The axle joins a mower's gearbox to its drive wheel. All positions in mm from the inboard face of the inner bearing, outward.

- Bearings: 12 mm bore at 0 to 8, 15 mm bore at 37 to 46. A lip seal for a 15 mm shaft runs at 48 to 53.
- Gear and wheel are each driven by a 5 mm hardened cross pin, pressed in, centred at 22.5 and 79.
- The wheel's hub has a 15.2 mm bore up to 105, then 12.3 mm to its outer face at 108.5, where a 2.5 mm washer lies. The wheel must stay on, and come off for service.
- Loads: 22 N m when the wheel jams, and 150 N of weight at 94.
- The outer end works in wet grass.

We build 20,000 a year.

Stresses are low, so fits and shoulders decide this part. 22 N m gives 33 MPa of torsion in 15 mm. The weight, 52.5 mm outside the outer bearing, gives 24 MPa of bending. Even four times the torsion at a cross hole is well within C45.

It is turned from bar, 115.4 mm long. The 12 mm end carries the inner bearing up to a shoulder at 8 mm. From there it is 15 mm thick to 105 mm, through bearing, seal and most of the hub, then 12 mm again. A groove of 9 mm diameter at 111.4 mm takes a retaining clip outside the washer, so the wheel comes off once the clip is out.

Two cross holes of 4.98 mm hold the pins by a press fit, each with a countersink on one side to start the pin. Bearing and seal seats are ground, and the axle is plated against rust.

The model, in build123d:

```python
"""Axle. z points outward, and the inboard face of the inner bearing lies at z = 5, so each z is 5 mm more than the position in the brief."""

import math
from build123d import *

DISC_Y = 230
WHEEL_PIN_Y = 204
CASE_Y = 120
FINAL_GEAR_Z = 25
BEARING_Z = (5, 42)
AXLE_D, AXLE_END_D = 15, 12


def rounded(corners):
    """A face in the xy plane from (x, y, radius) corners."""
    ends, edges = [], []
    for a, b, c in zip(corners[-1:] + corners[:-1], corners, corners[1:] + corners[:1]):
        at, radius = Vector(b[:2]), b[2] if len(b) > 2 else 0
        back, on = (Vector(a[:2]) - at).normalized(), (Vector(c[:2]) - at).normalized()
        half = math.radians(back.get_angle(on)) / 2
        ends.append((at + back * (radius / math.tan(half)), at + (back + on).normalized() * (radius / math.sin(half) - radius), at + on * (radius / math.tan(half))))
    for (first, middle, last), after in zip(ends, ends[1:] + ends[:1]):
        edges += [Edge.make_three_point_arc(first, middle, last)] if (first - last).length > 1e-6 else []
        edges.append(Edge.make_line(last, after[0]))
    face = Face(Wire(edges))
    return face if face.normal_at().Z > 0 else -face


def side(corners):
    """A face in the xz plane from (x, z, radius) corners."""
    return Plane.XZ * rounded(corners)


def turned(corners, at=(0, 0)):
    """A body of revolution about z from (radius, z) corners."""
    return Solid.revolve(side(corners), 360, Axis.Z).moved(Pos(at[0], at[1], 0))


CROSS_PIN = (5, 36)
PIN_SLOT = (CROSS_PIN[0] + 0.3, CROSS_PIN[1] + 1.4, CROSS_PIN[0])  # width, length, depth
AXLE_SHOULDERS = (BEARING_Z[0] + 8, DISC_Y - CASE_Y)
AXLE_GROOVE = (AXLE_SHOULDERS[1] + 6.4, 1.15, 9)  # DIN 6799 9
AXLE_ENDS = (BEARING_Z[0], AXLE_GROOVE[0] + 4)
AXLE_PINS, CROSS_HOLE, CROSS_SINK = (FINAL_GEAR_Z + PIN_SLOT[2] - CROSS_PIN[0] / 2, WHEEL_PIN_Y - CASE_Y), CROSS_PIN[0] - 0.02, 6.6  # the pins are pressed through against an anvil that centres them

(z0, z1), (s0, s1), (at, width, root), r, e = AXLE_ENDS, AXLE_SHOULDERS, AXLE_GROOVE, AXLE_D / 2, AXLE_END_D / 2
with BuildPart() as axle:
    add(turned([(0, z0), (e - 0.5, z0), (e, z0 + 0.5), (e, s0), (r - 0.5, s0), (r, s0 + 0.5), (r, s1 - 0.5), (r - 0.5, s1), (e, s1), (e, at), (root / 2, at), (root / 2, at + width), (e, at + width), (e, z1 - 0.5), (e - 0.5, z1), (0, z1)]))
    add([Solid.make_cylinder(CROSS_HOLE / 2, 20, Plane((0, -10, z), z_dir=(0, 1, 0))) for z in AXLE_PINS], mode=Mode.SUBTRACT)
    add([Solid.make_cone(CROSS_SINK / 2 + 0.5, 1, CROSS_SINK / 2 - 0.5, Plane((0, r + 0.5, z), z_dir=(0, -1, 0))) for z in AXLE_PINS], mode=Mode.SUBTRACT)

result = axle.part
```
